Please design the fixed stop above the wedge that holds our stationary jaw plate down. Use the upright face of the backing plate as datum, and the wedge's top, which is level.

The backing plate is 1,060 mm wide and ends 101.6 mm above the wedge's top. The wedge is 1,190 mm long. It touches your part from 15 mm off the backing plate outward, and its front is 150 mm off. It is pulled toward the backing plate to tighten.

Rock lifts the jaw plate with 1.9 MN x tan 12° = 0.40 MN, and the wedge is tightened to as much again. Count on 0.8 MN upward at most.

Lumps of up to 650 mm come off a feed lip that ends about 100 mm above the backing plate's top, and slide over this part into the chamber. They must not catch on it. We build 20 machines a year, with one each.

A straight bar across the backing plate is enough: its flat underside takes the wedge. I saw it from S355 flat bar, 88.9 x 101.6 mm and 1,060 mm long, and mill its bevels along it.

The wedge bears on the bar from 15 to 88.9 mm off the backing plate. That gives 0.8 MN / (73.9 x 1,060 mm) = 10 MPa.

The bar is a short cantilever, so its height matters most. Both rear edges are bevelled 25 mm for a seam to the backing plate. With the load 52 mm out, the two seams see 0.8 MN x 52 mm / 1.58 x 10⁶ mm³ = 26 MPa in bending. The lower seam is dressed flush, or the wedge could not slide in under it.

The upper front edge is cut off by 55 x 55 mm. Rock from the lip then meets a slope and slides on into the chamber, where a square edge would catch it.

The part in build123d (millimetres):

```python
"""Wedge abutment."""

from build123d import *

SEAM_BEVEL = 25
BED_W = 1060
ABUTMENT_W = 88.9
ABUTMENT_H = 101.6
ABUTMENT_BEVEL = 55
FROM_EDGE = (Align.MIN, Align.CENTER, Align.MIN)


def flat_bar(along_x, across, high):
    with BuildPart() as bar:
        Box(along_x, across, high, align=FROM_EDGE)
    return bar.part


with BuildPart() as abutment:
    add(flat_bar(ABUTMENT_W, BED_W, ABUTMENT_H))
    chamfer(abutment.edges().filter_by(Axis.Y).group_by(Axis.X)[0], SEAM_BEVEL)  # for a K seam to the backing plate, dressed flush
    chamfer(abutment.edges().filter_by(Axis.Y).group_by(Axis.X)[-1].sort_by(Axis.Z)[-1], ABUTMENT_BEVEL)  # the feed slides over it

result = abutment.part
```
